This nut holds the rod guide in a prosthetic knee's damper, where oil pressure pushes the guide outward with up to 8.8 kN. Take the guide's upper face as zero. The barrel has an M27x1 thread up to its rim at 6.5 mm. An 8 mm rod passes through the middle, and its 11 x 10 mm end fitting comes down to 11.9 mm. Two spanner flats on the rod, just under the fitting, come down to 7.9 mm and must not reach the wiper. The rod seal, a polyurethane u-cup of 8 x 14 x 4 mm under up to 200 bar, lies in an open pocket of the guide with its back level with the guide's upper face, and the nut has to hold it in. Dirt has to be wiped off the rod by a press-in wiper, 8 x 12 x 3 mm. A moulded electronics cover surrounds the nut with an 18.2 mm round hole from 7.3 mm upward, and no water may pass between them. It is used outdoors and in water, from -5 to 45 °C. The yearly need is 1,500.

The nut clamps the guide, backs the rod seal, carries the wiper and gives the cover a round face to seal on. Free-cutting brass suits a turned part with a fine thread, and it does not rust.

About 5.1 mm of full thread carries the load: 8,800/(π x 26 x 5.1 x 0.5) = 42 MPa of shear. The threaded part ends level with the barrel's rim at 6.5 mm. Two 2 mm blind holes in that face take a pin spanner, because there is no room for a hexagon outside.

Above it, an 18 mm neck enters the cover's hole with 0.1 mm a side. Its groove, 16.6 mm across and 1.5 wide, holds an O-ring of 1 mm cord. The barrel's rim stands inside the cover, so water that gets past the wiper could still reach the electronics up the M27 thread; thread locker all round the thread closes that way and keeps the nut from working loose. The wiper presses into a 12 mm seat, which leaves 2.3 mm of wall under the groove. The seat's floor is at 3.5 mm, so that the wiper's lip ends at 7 mm, 0.9 mm short of the rod's flats. The rod hole is 8.2 mm, so the guide alone steers the rod. It must not be made wider, because this gap of 0.1 mm a side is what keeps the oil from pressing the rod seal out along the rod. At 11 mm long, the nut stays 0.9 mm short of the rod's end fitting.

The model, in build123d:

```python
"""Gland nut."""

from collections import namedtuple
from build123d import *

Bore = namedtuple("Bore", "at along d depth pitch lead_in", defaults=(0, 0))  # tapped if it has a pitch
DOWN = (0, 0, -1)
SIDES = (-1, 1)
TAP_ROOM = 2.5  # pitches of core hole past a thread
GLAND_THREAD = 27
GLAND_NECK_D = 18
WIPER_D = 12
WIPER_SEAT = 3.5
GLAND_L = 11
GLAND_OUT = [(25.6, 0), (GLAND_THREAD, 0.7), (GLAND_THREAD, 5.8), (25.6, 6.5), (GLAND_NECK_D, 6.5), (GLAND_NECK_D, 10.5), (17, GLAND_L)]
GLAND_IN = [(8.2, 0), (8.2, WIPER_SEAT), (WIPER_D, WIPER_SEAT), (WIPER_D, 10.6), (12.6, GLAND_L)]
GLAND_GROOVE = (16.6, 8.2, 9.7)
GLAND_PIN_HOLES = [Bore((0, s * 10.5, 6.5), DOWN, 2, 2.5) for s in SIDES]


def facing(at, direction):
    """A place whose z points along direction."""
    return Location(Plane(at, z_dir=direction))


def half_section(outside, inside=(), grooves=()):
    inside = inside or [(0, outside[0][1]), (0, outside[-1][1])]
    point = lambda p: (p[0] / 2, p[1])
    with BuildSketch(Plane.XZ) as sketch:
        with BuildLine():
            for side in (outside, inside):
                for a, b in zip(side, side[1:]):
                    RadiusArc(point(a), point(b), -b[2]) if len(b) > 2 else Line(point(a), point(b))
            Line(point(outside[0]), point(inside[0]))
            Line(point(outside[-1]), point(inside[-1]))
        make_face()
        for d, z0, z1 in grooves:
            with Locations((d / 2, z0)):
                Rectangle(d, z1 - z0, align=Align.MIN, mode=Mode.SUBTRACT)
    return sketch.sketch


def drilled(*bores):
    """The room that holes take: threads at their major diameter, with the core hole beyond."""
    rooms = []
    for at, along, d, depth, pitch, lead_in in bores:
        start = [(d + 2 * lead_in, 0), (d, lead_in)] if lead_in else [(d, 0)]
        core = [(d - pitch, depth), (d - pitch, depth + TAP_ROOM * pitch)] if pitch else []
        with BuildPart() as room:
            revolve(half_section([*start, (d, depth), *core]), Axis.Z)
        rooms.append(facing(at, along) * room.part)
    return rooms


outside = GLAND_OUT
inside = GLAND_IN
grooves = [GLAND_GROOVE]
holes = GLAND_PIN_HOLES

with BuildPart() as piece:
    revolve(half_section(outside, inside, grooves), Axis.Z)
    for room in drilled(*holes):
        add(room, mode=Mode.SUBTRACT)

result = piece.part
```
